This piece closes the top of a hollow pillar that swings a 10 t coil. Heights count from the pillar's upper end. The pillar is 240 mm outside, and its bore opens to 148.5 mm over the top 18 mm. Two slots, 60 mm wide and on opposite sides, end only 28 mm below the top, so no screw may stand above them.

A roller bearing, 140 × 250 × 68 mm, sits from 57 to 125 mm up and carries 105 kN sideways; its inner ring's face reaches out to 173 mm. From above comes a drive shaft with an ISO 14 spline, 10 × 82 × 92, down to height 0. Two of its teeth point to the slots' middles. It brings up to 15 kN m, in both directions, which must get into the pillar. Your piece is fitted from above, through the bearing's 250 mm seat, before the bearing. 12 a year.

Three jobs in one piece: bearing seat, spline and flange. It is turned from 42CrMo4 hollow bar, then drilled, broached and ground.

- *Seat.* 140.04 mm, a tight fit for the inner ring, and 4 mm longer than the bearing. The shoulder is 165 mm, inside the ring's 173.
- *Spline.* It runs right through. Over 129 mm of engagement, 15 kN m presses the flanks with 15 × 10⁶ / (43.5 × 10 × 5 × 129) = 53 MPa. The bore and the grooves' floors are true arcs of 82 and 92 mm. Flats between the same corners would leave only 80.9 mm across at the bore and 91.2 mm at the grooves' floors, and the round shaft would not enter.
- *Flange.* 238 mm across, so it passes the 250 mm seat, and 35 mm thick. A spigot of 148.45 mm centres it in the pillar.
- *Torque.* Two 20 mm dowels on a 198 mm circle take 15 / 0.198 = 76 kN each, or 76,000 / (20 × 35) = 109 MPa on the flange's holes. They stand a quarter turn from the slots.
- *Screws.* Eight M16, counterbored, lie at least 38 degrees from the slots' middles, so their threads miss the slots.

The part in CadQuery (millimetres):

```python
"""Upper journal. z = 0 on the pillar."""

import math
import cadquery as cq

SIDES = (-1, 1)
CLEAR = {6: 6.6, 8: 9, 10: 11, 12: 13.5, 16: 17.5, 20: 22}
COUNTERBORE = {10: (18, 79), 16: (26, 17)}  # diameter, depth
EDGE = 1  # lead-in on turned edges
TIGHT_BEARING_FIT = 0.04
SLIP_FIT = 0.05
SPLINE = (10, 82, 92, 12)  # ISO 14 medium: teeth, minor, major, tooth width
PILLAR_D = 240
PILLAR_SEAT = (148.5, 15)
PILLAR_Z, PILLAR_LONG, PILLAR_PCD = 1093, 1110, 198
PILLAR_TOP = PILLAR_Z + PILLAR_LONG
PILLAR_SCREW_ANGLES = [s * 90 + a for s in SIDES for a in (-52, -26, 26, 52)]  # clear of the slots
DOWEL = (20, 60)  # two take the swing's torque into the pillar
JOURNAL_FLANGE_T = 35
JOURNAL_SHOULDER_D = 165
SWING_BEARING = (140, 250, 68)  # 22228: bore, outside, width
UPPER_BEARING_Z = 2260


def polar(centre, radius, angle):
    return centre[0] + radius * math.cos(math.radians(angle)), centre[1] + radius * math.sin(math.radians(angle))


def ring(pcd, count, start=0):
    return [polar((0, 0), pcd / 2, start + 360 * k / count) for k in range(count)]


PILLAR_HOLES = [polar((0, 0), PILLAR_PCD / 2, a) for a in PILLAR_SCREW_ANGLES]
DOWEL_HOLES = ring(PILLAR_PCD, 2, 90)
SPIGOT_R = (PILLAR_SEAT[0] - SLIP_FIT) / 2
JOURNAL_R = (SWING_BEARING[0] + TIGHT_BEARING_FIT) / 2
UPPER_JOURNAL_TOP = UPPER_BEARING_Z + SWING_BEARING[2] + 4 - PILLAR_TOP

teeth, minor, major, wide = SPLINE
r, shoulder, hole, seat = PILLAR_D / 2 - 1, JOURNAL_SHOULDER_D / 2, minor / 2, UPPER_BEARING_Z - PILLAR_TOP
bottom = -PILLAR_SEAT[1]

# the turned section, with its square outer edges broken
journal = (
    cq.Workplane("XZ")
    .polyline([
        (hole, bottom + EDGE), (hole + EDGE, bottom),
        (SPIGOT_R - EDGE, bottom), (SPIGOT_R, bottom + EDGE),
        (SPIGOT_R, 0),
        (r - EDGE, 0), (r, EDGE),
        (r, JOURNAL_FLANGE_T - EDGE), (r - EDGE, JOURNAL_FLANGE_T),
        (shoulder, JOURNAL_FLANGE_T),
        (shoulder, seat - EDGE), (shoulder - EDGE, seat),
        (JOURNAL_R, seat),
        (JOURNAL_R, UPPER_JOURNAL_TOP - EDGE), (JOURNAL_R - EDGE, UPPER_JOURNAL_TOP),
        (hole + EDGE, UPPER_JOURNAL_TOP), (hole, UPPER_JOURNAL_TOP - EDGE),
    ])
    .close()
    .revolve(360, (0, 0, 0), (0, 1, 0))
)

# the spline's grooves, each box making an opposite pair
length = UPPER_JOURNAL_TOP - bottom
grooves = (
    cq.Workplane("XY", origin=(0, 0, bottom))
    .polarArray(0, 0, 360 / teeth, teeth // 2, fill=False)
    .box(2 * major, wide, length, centered=(True, True, False))
)
# their floors are round, like the shaft
grooves = grooves.intersect(cq.Workplane("XY", origin=(0, 0, bottom)).circle(major / 2).extrude(length))

journal = (
    journal.cut(grooves)
    .copyWorkplane(cq.Workplane("XY", origin=(0, 0, JOURNAL_FLANGE_T)))
    .pushPoints(PILLAR_HOLES)
    .cboreHole(CLEAR[16], *COUNTERBORE[16])
    .pushPoints(DOWEL_HOLES)
    .hole(DOWEL[0])
)

result = journal
```
